Needed 1,600 times a year: the hollow link between a drone's flexible hanger and the motor housing of its spinning spray disc. Heights run from the housing's top face, which is 38 mm across with a 23.1 mm bore and, on a 30 mm circle, M3 threads at 60°, 180° and 300° and an M5 hose nipple at 0° with 8 mm of thread; three 1 mm motor leads come up at 120°, at the edge of the bore. The motor's top, 22.4 mm across, spins in that bore 3 mm below the face. At the top a rubber sleeve of 17 mm bore grips the link from 54 to 67 mm under a hose clip, a potted driver of 12.5 × 36 mm must fit inside from below, and the whole meets pesticide, vibration and knocks from crops.

A tube with a flange, several holes and a hollow for electronics is a natural moulding, and glass-filled nylon gives it the stiffness to stand a hose clip and knocks. It is moulded in two halves that part at the flange, with a core for the bore. Only the three holes for the motor leads slant across the mould's draw, so they are drilled afterwards in a jig.

The tube is 17 mm outside with a 2.5 mm wall at the top. Both faces widen downward, which gives the draft. The bore grows from 12 mm to nearly 14 mm, so the driver slides in from below and stops where the bore narrows to its size. Nothing in the bore keeps it from sliding back down onto the motor, so it is bedded in sealant.

The flange is 38 mm across, like the housing, and 3.5 mm thick. It has three M3 clearance holes and a 5.2 mm hole for the nipple, which clamps it too and keeps 4.5 mm of thread in the housing. A 2 mm spigot centres the stalk in the housing's bore. It ends 1 mm above the spinning motor, so in a notch that is open below, only sealant would keep the motor leads from sagging onto it. Instead each lead has its own 1.2 mm hole, which climbs at 30° from the spigot's side into the bore. At least 0.5 mm of nylon lies under the leads, and they enter the bore 4 mm above the motor. They are threaded first and soldered to the driver while its foot still sticks out of the bore. Then the driver slides home, and the motor goes into the housing together with the stalk, so the leads need no slack. A drop of sealant in each hole keeps them from chafing.

The part in build123d (millimetres):

```python
"""Stalk. z = 0 lies 112 mm above the housing's top face."""

from math import cos, radians, sin, tan
from build123d import *

CLEAR = {2: 2.4, 3: 3.4, 4: 4.5, 5: 5.5, 6: 6.6}
STALK_D, STALK_WALL, STALK_TOP, STALK_FLANGE_T = 17, 2.5, -45, 3.5
HOUSING_D = 38
HOUSING_Z = (-143, -112)
HOUSING_CIRCLE = 30
HOUSING_SCREWS = (60, 180, 300)
SPINNER_D = 23
SPINNER_LEAD = (120, 6, 2)  # the groove for the motor leads in the housing's bore: angle, cutter and depth; only the angle is used here
DOWN = (Align.CENTER, Align.CENTER, Align.MAX)
CUT = Mode.SUBTRACT


def polar(radius, angle):
    return radius * cos(radians(angle)), radius * sin(radians(angle))


def blend(before, corner, after, radius):
    """Start, middle and end of the arc that rounds a corner."""
    a, b = (before - corner).normalized(), (after - corner).normalized()
    half = radians(a.get_angle(b)) / 2
    run = radius / tan(half)
    return corner + a * run, corner + (a + b).normalized() * (radius / sin(half) - radius), corner + b * run


def rounded(corners):
    """A face through corners (x, y) or (x, y, radius)."""
    if sum(a[0] * b[1] - b[0] * a[1] for a, b in zip(corners, [*corners[1:], corners[0]])) < 0:
        corners = corners[::-1]
    points = [Vector(c[0], c[1]) for c in corners]
    arcs = [blend(points[k - 1], points[k], points[(k + 1) % len(points)], c[2]) if len(c) > 2 and c[2] else (points[k],) for k, c in enumerate(corners)]
    edges = []
    for last, arc in zip([arcs[-1], *arcs], arcs):
        if (arc[0] - last[-1]).length > 1e-6:
            edges.append(Edge.make_line(last[-1], arc[0]))
        if len(arc) > 1:
            edges.append(Edge.make_three_point_arc(*arc))
    return Face(Wire(edges))


def spin(section, mode=Mode.ADD):
    """Revolves a section of (radius, z) corners about z."""
    revolve(Plane.XZ * rounded(section), Axis.Z, mode=mode)


def holes(places, d, depth, lead_in=0):
    """Holes that go down -z from each place."""
    with Locations(*places):
        Cylinder(d / 2, depth, align=DOWN, mode=CUT)
        if lead_in:
            Cone(d / 2, d / 2 + lead_in, lead_in, align=DOWN, mode=CUT)


def above(points, z):
    return [Pos(x, y, z) for x, y in points]


FLANGE_SCREWS = [polar(HOUSING_CIRCLE / 2, angle) for angle in HOUSING_SCREWS]
CHANNEL = (HOUSING_CIRCLE / 2, 0)
FLANGE_TOP = HOUSING_Z[1] + STALK_FLANGE_T

r, flare, foot = STALK_D / 2, 0.8, HOUSING_Z[1]
with BuildPart() as stalk:
    spin([(r - STALK_WALL, STALK_TOP), (r, STALK_TOP, 1), (r + flare, FLANGE_TOP, 0.8), (HOUSING_D / 2 - 0.2, FLANGE_TOP, 0.6), (HOUSING_D / 2, foot),
          (SPINNER_D / 2 - 0.05, foot), (SPINNER_D / 2 - 0.1, foot - 2), (r - STALK_WALL + flare + 0.1, foot - 2)])
    holes(above(FLANGE_SCREWS, FLANGE_TOP), CLEAR[3], STALK_FLANGE_T)
    holes(above([CHANNEL], FLANGE_TOP), 5.2, STALK_FLANGE_T)
    # Drilled for the phase leads: from the spigot's side they climb at 30° into the bore, clear of the spinning motor
    holes([Rot(0, 0, SPINNER_LEAD[0]) * Pos(SPINNER_D / 2 + 1.5, y, foot - 1.7) * Rot(0, 120, 0) for y in (-1.8, 0, 1.8)], 1.2, 9)

result = stalk.part
```
